One person carries a 15 kg robotic mower by a grip at its tail. The grip fills a notch in the rear cover and should look like part of it.

Datum: foot of the notch's front wall, on the centreline; y rearward, z up from the notch's floor.
- Notch: x ±69.8, open to the rear and above; its walls lean outward 1°.
- Cover's deck: 24.5 above the floor at the front wall, falling 9° rearward.
- Cover's rear face: an arc of radius 232, reaching y 28 on the centreline and leaning in 1.5°.
- Floor: 3 mm thick, with 3.9 mm holes at x ±61, y 9.3, reached from below.
- A touch foil, 100 × 11, lies under the floor at y 8.3. It must feel the fingers through the floor alone.
- Load: 150 N upward.
- Outdoors, in full sun.
- Yearly need: 3,000.

The fingers have to come in over the foil, so the handle is a hollow block, open underneath, with a slot in its rear wall. The slot is about 110 mm wide and 20 mm high from the floor. Fingertips reach in about 25 mm to the front wall. A man's finger is about 15 mm thick at its end joint, so in a slot of 12 mm, which would leave more depth for the grip, even bare fingers jam; 20 mm takes gloved ones too. Fingers that lift leave 5 mm of air over the floor, and slim ones, about 10 mm thick, leave 10 mm. With the floor's own 3 mm that is 13 mm, so the touch sensor's designer is asked to set the foil for fingers up to 13 mm above it.

The grip over the slot is a level plate, 4.4 mm thick and 4 mm at its rear edge, and the fingers lift on its whole underside. On the bottom edge of a wall of 2.4 mm, four fingers, 80 mm wide together, would bear 150 / (80 × 2.4) = 0.8 MPa, which hurts, and rounding the edge wouldn't cure it. On about 20 mm of the plate's depth they bear 150 / (80 × 20) = 0.09 MPa. The slot's outer edge has a radius of 1 mm. Even if it only rested on the slot's ends, 110 mm apart, a plate 25 mm deep and 4 mm thick would bend at 75 × (55 − 20) / (25 × 4² / 6) = 39 MPa, below the 45 MPa or so at which ASA yields; the front wall under its front edge takes most of that.

ASA keeps its colour and toughness in sun. Walls of 2.4 mm, drafted for a straight pull, make the block easy to mould. The plate is thicker and cools last, so the plastic enters there, to keep it from sinking. The front wall stays whole over its full height and is the main beam between the fixings.

Two bosses at x ±61 stand outside the slot and take thread-forming screws from below, so no fastener shows. At worst the fingers lift at the plate's rear edge, about 26 mm behind the foot of the front wall, on which the handle tips, and the screws hold it 8.5 mm behind that foot. So each screw is pulled with 150 × 26 / 8.5 / 2 = 230 N. On 8 mm of full thread, 3.5 mm across, that is 230 / (π × 3.5 × 8) = 2.6 MPa of shear, which ASA bears easily. To look like part of the cover, the grip's top starts flush with the deck at its front edge and runs on level while the deck falls away; at the rear it stands 4.3 mm above the deck's line. Two narrow seams cross the grip. Near its front edge, at x ±4, two small lugs stand 1.5 mm above the surface; they touch no other part.

CAD program (FreeCAD, mm):

```python
"""Handle. The origin is on the ground under the mower's rear axle; the brief's datum lies at y 150.2, z 175."""

import FreeCAD as App
import Part
from FreeCAD import Vector
from math import atan2, cos, radians, sin, tan

DRAFT = 1
PIN_DRAFT = 0.6
SIDES = (1, -1)
TYRE_R = 126
AXLE_Z = TYRE_R
REAR_HALF = 141
COVER_DRAFT = 1.5
HOOD_R = 144
HOOD_ANGLES = (-21, 53)  # from upright, rearward positive
HOOD_FLAT = 1  # between the arc and the blend into the tail
HOOD_BLEND = 24
TAIL_SLOPE = 9
REAR_HALF_PLAN = [(REAR_HALF, 131, 10), (0, 230.5, 232)]  # the rear corner and the rounded tail
HANDLE_HALF, HANDLE_Y, HANDLE_Z = 69, 151, 175
SLOT_Z = HANDLE_Z + 20  # the grip's underside; a man's finger is 15 thick
HANDLE_SEAM_X = 51
CATCH_LUG_X = 4
HANDLE_SCREWS = [(s * 61, 159.5) for s in SIDES]


def outline(corners, inset=0, z=0):
    """A wire at height z through anticlockwise corners (u, v, radius), moved inward by inset."""
    corners = [(*c, 0)[:3] for c in corners]
    points, turns = [Vector(c[0], c[1], z) for c in corners], []
    for k, point in enumerate(points):
        come = (point - points[k - 1]).normalize()
        go = (points[(k + 1) % len(points)] - point).normalize()
        half = atan2(come.cross(go).z, come.dot(go)) / 2
        corner = point + Vector(-come.y, come.x, 0) * inset - come * (inset * tan(half))
        radius = corners[k][2] and max(corners[k][2] - inset, 0.6)
        reach = radius * tan(half)
        middle = corner + (go - come).normalize() * (radius * (1 / cos(half) - 1))
        turns.append((corner - come * reach, middle, corner + go * reach, radius))
    edges = []
    for k, (start, middle, end, radius) in enumerate(turns):
        edges.append(Part.LineSegment(turns[k - 1][2], start).toShape())
        if radius:
            edges.append(Part.Arc(start, middle, end).toShape())
    return Part.Wire(edges)


def rect(u0, u1, v0, v1, radius=0):
    return [(u0, v0, radius), (u1, v0, radius), (u1, v1, radius), (u0, v1, radius)]


def prism(corners, start, end, draft=DRAFT, inset=0):
    """The outline carried up from start to end, narrowing by the draft."""
    narrowed = inset + (end - start) * tan(radians(draft))
    return Part.makeLoft([outline(corners, inset, start), outline(corners, narrowed, end)], True, True)


def post(x, y, root, tip, d, draft=0):
    """A round bar, d across at its lower tip and widening by the draft toward its root."""
    length = root - tip
    return Part.makeCone(d / 2, d / 2 + length * tan(radians(draft)), length, Vector(x, y, tip))


def pilot(x, y, mouth, end, d):
    """A moulded hole, d across at its mouth and narrowing by its pin's draft."""
    length = end - mouth
    return Part.makeCone(d / 2, d / 2 - length * tan(radians(PIN_DRAFT)), length, Vector(x, y, mouth))


def pair(*solids):
    """The solids and their mirror images on the other side."""
    return [*solids, *(solid.mirror(Vector(0, 0, 0), Vector(1, 0, 0)) for solid in solids)]


def on_hood(angle, radius=HOOD_R):
    """(y, z) on the hood's arc about the axle."""
    return radius * sin(radians(angle)), AXLE_Z + radius * cos(radians(angle))


def along(point, slope, length):
    return point[0] + length * cos(radians(slope)), point[1] - length * sin(radians(slope))


HOOD_FOOT = along(on_hood(HOOD_ANGLES[1]), HOOD_ANGLES[1], HOOD_FLAT + HOOD_BLEND * tan(radians((HOOD_ANGLES[1] - TAIL_SLOPE) / 2)))


def tail_deck(y):
    return HOOD_FOOT[1] - (y - HOOD_FOOT[0]) * tan(radians(TAIL_SLOPE))


def finger_room():
    """The slot; it widens outward from the hollow."""
    high = SLOT_Z + 0.85
    slot = prism([(-57.5, HANDLE_Z - 5), (57.5, HANDLE_Z - 5), (55.5, high, 3), (-55.5, high, 3)], 0, 190 - 164, 2)
    place = App.Placement(Vector(0, 190, 0), App.Rotation(Vector(1, 0, 0), 90))
    return slot.transformed(place.toMatrix())


def make_handle():
    top = tail_deck(HANDLE_Y)  # flush with the deck at the front edge, and level from there

    def block(inset):
        (side_x, side_y, _), (_, tail_y, tail_r) = REAR_HALF_PLAN
        centre_y = tail_y - tail_r / cos(atan2(tail_y - side_y, side_x))
        height = 210 - HANDLE_Z
        radius = tail_r - (inset - 0.5)
        solid = Part.makeCone(radius, radius - height * tan(radians(COVER_DRAFT)), height, Vector(0, centre_y, HANDLE_Z))
        solid = solid.common(prism(rect(-HANDLE_HALF, HANDLE_HALF, HANDLE_Y, 200, 4), HANDLE_Z, 210, inset=inset))
        high = SLOT_Z if inset else top
        solid = solid.common(Part.makeBox(160, 50, high - HANDLE_Z + 1, Vector(-80, 140, HANDLE_Z - 1)))
        crest = [e for e in solid.Edges if e.CenterOfMass.z > high - 0.01]
        return solid.makeFillet(1 if inset else 1.5, [e for e in crest if not inset or e.CenterOfMass.y < 170])

    handle = block(0).cut(finger_room())
    mouth = [e for e in handle.Edges if e.CenterOfMass.y > 175 and SLOT_Z < e.CenterOfMass.z < SLOT_Z + 1]
    handle = handle.makeFillet(1, mouth)  # the slot's outer edge, for the fingers
    handle = handle.cut(block(2.4))
    handle = handle.fuse([post(x, y, 197.5, HANDLE_Z, 7, 0.5) for x, y in HANDLE_SCREWS]).removeSplitter()
    seam = Part.makeBox(0.8, 200 - HANDLE_Y, 210 - (top - 0.7), Vector(HANDLE_SEAM_X - 0.4, HANDLE_Y, top - 0.7))
    handle = handle.cut(pair(seam))  # two seams across the grip
    lug = prism(rect(CATCH_LUG_X - 1.2, CATCH_LUG_X + 1.2, HANDLE_Y + 1.5, HANDLE_Y + 8), top - 1.5, top + 1.5, 3)
    handle = handle.fuse(pair(lug)).removeSplitter()
    return handle.cut([pilot(x, y, HANDLE_Z, 195.5, 2.8) for x, y in HANDLE_SCREWS])


result = make_handle()
Part.show(result)
```
